This plate parts two cells of a PEM water electrolyser and conducts between them. Positions are in mm from its centre, x lengthwise.

- Outline 510 x 300, R15; a frame lip covers the water face's outer 3, at least 0.6 deep.
- Four water ducts, 32 x 127, R11, at (±229, ±68.5); 3 bar, in at one end, out at the other.
- Water side: porous layer 376 x 280 x 0.8; end covers of 0.5 titanium, in a recess of the gasket, 272 wide, x 188 to 222.5 (225 between ducts), ears R5.5 at (±201, ±134.5).
- Hydrogen side: porous layer 370 x 266 x 0.6; 30 bar, leaving into 20 mm long frame ducts at mid-length of both long edges.
- Gaskets on both faces: 0.8 squeezed to 0.6, 5 MPa, land 5 wide; a 0.2 strip in the hydrogen side's gasket bridges the outlets.
- 1,450 A, contact loss under 50 W; 2 V anode, 60–80 °C.
- Water 1.3 l/min, under 10 kPa.
- Clamp 635 kN.
- Under 1 kg; 1,000 a year.

Two different flow fields must share one thin, gas-tight sheet. Titanium grade 2 stands the anode's 2 V, and platinum on both faces keeps contact resistance low. A 2 mm sheet is laser-cut, then milled on both faces. It weighs 870 g.

The water layer is 0.2 mm thicker than the squeezed gasket, so its seat lies 0.2 mm below the land. Under it run 132 straight channels, 1 mm wide and 0.45 mm deep, which lose about 5 kPa at 60 °C with water alone. In running, the oxygen grows to about 1.6 l/min at the outlet and lifts the loss to about 8 kPa, within the 10 allowed. Channels 0.4 mm deep would lose roughly 11 kPa. Three cross grooves let water round gas blockages. At each end, round posts 0.5 mm high carry the cover and gasket while water passes between them.

The hydrogen layer matches its gasket, so that face stays flat. Its ribs stand behind every second front rib and take the clamp straight through. Ten slits, 1 x 0.4 mm, lead to each frame duct. The web is 0.95 mm in the field and 0.9 mm where the slits pass under the 0.7 mm edge step.

The part in CadQuery (millimetres):

```python
"""Bipolar plate."""

import cadquery as cq

LENGTH, WIDTH, THICK, CORNER_R = 510, 300, 2, 15
EDGE_STEP = 3  # rebate all round for the lip of the cell frame, as deep as the floor of the post zones
SLOT_W, SLOT_L, SLOT_R, SLOT_X, BRIDGE = 32, 127, 11, 229, 10
SLOT_Y = (BRIDGE + SLOT_L) / 2
CHANNELS, PITCH, CHANNEL_W, CHANNEL_DEPTH = 132, 2, 1, 0.45  # deep enough for water and oxygen together
FIELD_L, CROSS_X, CROSS_W = 367, 143.5, 1.5
FIELD_W = (CHANNELS - 1) * PITCH + CHANNEL_W
POST_COLUMNS = [(185.3, 1.4), (188, 1.6), (190.9, 1.9), (194, 2.1), (197.1, 2.3),
                (200.3, 2.5), (203.5, 2.7), (206.7, 2.8), (210.1, 2.8)]
POST_PITCH, POST_ROWS, POST_H = 3 * PITCH, CHANNELS // 3, 0.5
CORNER_POST_D, CORNER_POST_X, CORNER_POST_SPAN = 1.8, 214, 122  # one by each inner slot corner
SEAT_DEPTH = 0.2
LAYER_L, LAYER_W = 2 * POST_COLUMNS[1][0], 280  # layer and cover meet on the middle of a column
COVER_X, COVER_W, BRIDGE_LEDGE = 222.5, 272, 2.5
EAR_R, EAR_X, EAR_Y = 5.5, 201, 134.5
INSIDE_R = 0.6  # inside corners
SEAT_Z = THICK - SEAT_DEPTH
CHANNEL_Z, FLOOR_Z = SEAT_Z - CHANNEL_DEPTH, SEAT_Z - POST_H
REAR_CHANNELS, REAR_PITCH, REAR_CHANNEL_W, REAR_DEPTH = CHANNELS // 2, 2 * PITCH, 2.5, 0.4
REAR_W, REAR_R = (REAR_CHANNELS - 1) * REAR_PITCH + REAR_CHANNEL_W, 1.5
OUTLET_SLITS, OUTLET_PITCH, OUTLET_SLIT_W = 10, 2, 1

ON_BASE = (True, True, False)


def rounded_block(length, width, radius, z, height):
    return (
        cq.Workplane("XY", origin=(0, 0, z))
        .box(length, width, height, centered=ON_BASE)
        .edges("|Z")
        .fillet(radius)
    )


def seat():
    base = cq.Workplane("XY", origin=(0, 0, SEAT_Z))
    bridge = base.box(2 * (COVER_X + BRIDGE_LEDGE), 2 * SLOT_Y, SEAT_DEPTH, centered=ON_BASE)
    ears = base.rarray(2 * EAR_X, 2 * EAR_Y, 2, 2).circle(EAR_R).extrude(SEAT_DEPTH)
    return (
        rounded_block(LAYER_L, LAYER_W, INSIDE_R, SEAT_Z, SEAT_DEPTH)
        .union(rounded_block(2 * COVER_X, COVER_W, INSIDE_R, SEAT_Z, SEAT_DEPTH))
        .union(bridge)
        .union(ears)
    )


def ribs(length, channels, pitch, channel_w, cross_w, z, height):
    """Four lengths of rib in each row, parted by the three cross grooves."""
    lands = cq.Workplane("XY")
    for start, end in ((cross_w / 2, CROSS_X - cross_w / 2), (CROSS_X + cross_w / 2, length / 2)):
        lands.add(
            cq.Workplane("XY", origin=(0, 0, z))
            .rarray(start + end, pitch, 2, channels - 1)
            .box(end - start, pitch - channel_w, height, centered=ON_BASE, combine=False)
        )
    return lands


def post_zone(column):
    """The strip round one column of posts, at each end; the staggered columns have a post less."""
    xs = [x for x, _ in POST_COLUMNS]
    borders = [FIELD_L / 2, *((a + b) / 2 for a, b in zip(xs, xs[1:])), COVER_X]
    (x, d), (start, end) = POST_COLUMNS[column], borders[column:column + 2]
    zone = (
        cq.Workplane("XY", origin=(0, 0, FLOOR_Z))
        .rarray(start + end, 1, 2, 1)
        .rect(end - start, FIELD_W)
        .rarray(2 * x, POST_PITCH, 2, POST_ROWS - column % 2)
        .ellipse(d / 2, d / 2)  # round posts
    )
    if start < CORNER_POST_X < end:
        zone = zone.pushPoints([
            (i * CORNER_POST_X, j * SLOT_Y + k * CORNER_POST_SPAN / 2)
            for i in (-1, 1) for j in (-1, 1) for k in (-1, 1)
        ]).circle(CORNER_POST_D / 2)
    return zone.extrude(POST_H, clean=False)


# Sheet, with its edge step
plate = rounded_block(LENGTH, WIDTH, CORNER_R, 0, FLOOR_Z).union(
    rounded_block(LENGTH - 2 * EDGE_STEP, WIDTH - 2 * EDGE_STEP, CORNER_R - EDGE_STEP,
                  FLOOR_Z, THICK - FLOOR_Z)
)

# Manifold slots
slot = rounded_block(SLOT_W, SLOT_L, SLOT_R, 0, THICK).val()
plate = plate.cut(
    cq.Workplane("XY")
    .rarray(2 * SLOT_X, 2 * SLOT_Y, 2, 2)
    .eachpoint(lambda loc: slot.moved(loc))
)

# Anode face: seats, and floor of the channels
plate = plate.cut(seat())
plate = plate.cut(
    cq.Workplane("XY", origin=(0, 0, CHANNEL_Z))
    .box(FIELD_L, FIELD_W, CHANNEL_DEPTH, centered=ON_BASE)
)

# Cathode face: floor and hydrogen outlets
outlets = (
    cq.Workplane("XY")
    .rarray(OUTLET_PITCH, 1, OUTLET_SLITS, 1)
    .box(OUTLET_SLIT_W, WIDTH, REAR_DEPTH, centered=ON_BASE, combine=False)
)
plate = plate.cut(rounded_block(FIELD_L, REAR_W, REAR_R, 0, REAR_DEPTH).union(outlets))

# Anode face: post zones and ribs
strips = cq.Workplane("XY")
for column in range(len(POST_COLUMNS)):
    strips.add(post_zone(column))
plate = plate.cut(strips, clean=False)  # the floors of the post zones stay in strips
plate = plate.union(
    ribs(FIELD_L, CHANNELS, PITCH, CHANNEL_W, CROSS_W, CHANNEL_Z, CHANNEL_DEPTH),
    clean=False,
)

# Cathode face: ribs, with a header across each end
plate = plate.union(
    ribs(FIELD_L - 2 * REAR_CHANNEL_W, REAR_CHANNELS, REAR_PITCH, REAR_CHANNEL_W, REAR_CHANNEL_W,
         0, REAR_DEPTH),
    clean=False,
)

result = plate
```
